A fan cabinet has an opening 732 mm wide and 680 mm high, closed by a fixed sheet wall that measures 728 × 676 mm. This part supports the wall along the top and the bottom of the opening. Measure from the cabinet's outer face and the opening's edge. The wall's back lies 38 mm behind the outer face. Beyond the opening's edge there is a 52 mm steel rim, whose inner face is 1.5 mm behind the outer one. The wall has 5.5 mm fixing holes for 4.8 mm blind rivets, 13 mm inside the opening's edge, 150 mm either side of the middle. It carries a hood and filters, about 13 kg in all, shared with the posts at its sides. The place is damp. With two in each cabinet, 600 are needed a year.

The job is to step back from the rim to the wall's plane, and a Z-shaped strip does that with two bends. One 20 mm leg lies behind the rim for spot welding. The web runs inward, and a 24 mm leg forms the seat, its face 38 mm behind the cabinet's.

The seat is wide enough to put the 5 mm rivet holes, 13 mm from the opening's edge, near its middle. The rail is 730 mm long, leaving 1 mm at each end.

It is symmetrical end for end, so the same piece serves at top and bottom. I use 1.52 mm galvanised steel, laser cut and folded, then powder coated together with the part it is welded to.

The model, in FreeCAD:

```python
"""Wall rail."""

import FreeCAD as App
import Part
from FreeCAD import Vector

T_FRAME = 1.52
RIVET_HOLE = 5
SIZE = 840
POST = 54
OPEN_W = SIZE - 2 * POST
WALL_DEPTH = 38
WALL_SEAT_W = 24
SEAT_LEG = 20
SEAT_GAP = 1
SEAT_RIVET_IN = 13
SEAT_RIVET_X = (-150, 150)


def edges_at(shape, points):
    """Edges whose midpoints lie at the given points"""
    return [
        e for e in shape.Edges
        if any(e.CenterOfMass.distanceToPoint(p) < 1e-4 for p in points)
    ]


def seat_rail(depth, width):
    """Spot-welded inside cap and floor, between the posts"""
    t = T_FRAME
    half = OPEN_W / 2 - SEAT_GAP
    profile = [
        (width, -depth),
        (0, -depth),
        (0, -t),
        (-SEAT_LEG, -t),
        (-SEAT_LEG, -2 * t),
        (-t, -2 * t),
        (-t, -depth - t),
        (width, -depth - t),
    ]
    points = [Vector(-half, y, z) for y, z in profile]
    face = Part.Face(Part.makePolygon(points + points[:1]))
    rail = face.extrude(Vector(2 * half, 0, 0))
    inner = [Vector(0, 0, -depth), Vector(0, -t, -2 * t)]
    rail = rail.makeFillet(t, edges_at(rail, inner))
    outer = [Vector(0, -t, -depth - t), Vector(0, 0, -t)]
    return rail.makeFillet(2 * t, edges_at(rail, outer))


rail = seat_rail(WALL_DEPTH, WALL_SEAT_W)
for x in SEAT_RIVET_X:
    rail = rail.cut(Part.makeCylinder(
        RIVET_HOLE / 2, T_FRAME, Vector(x, SEAT_RIVET_IN, -WALL_DEPTH - T_FRAME)
    ))

result = rail
Part.show(result)
```
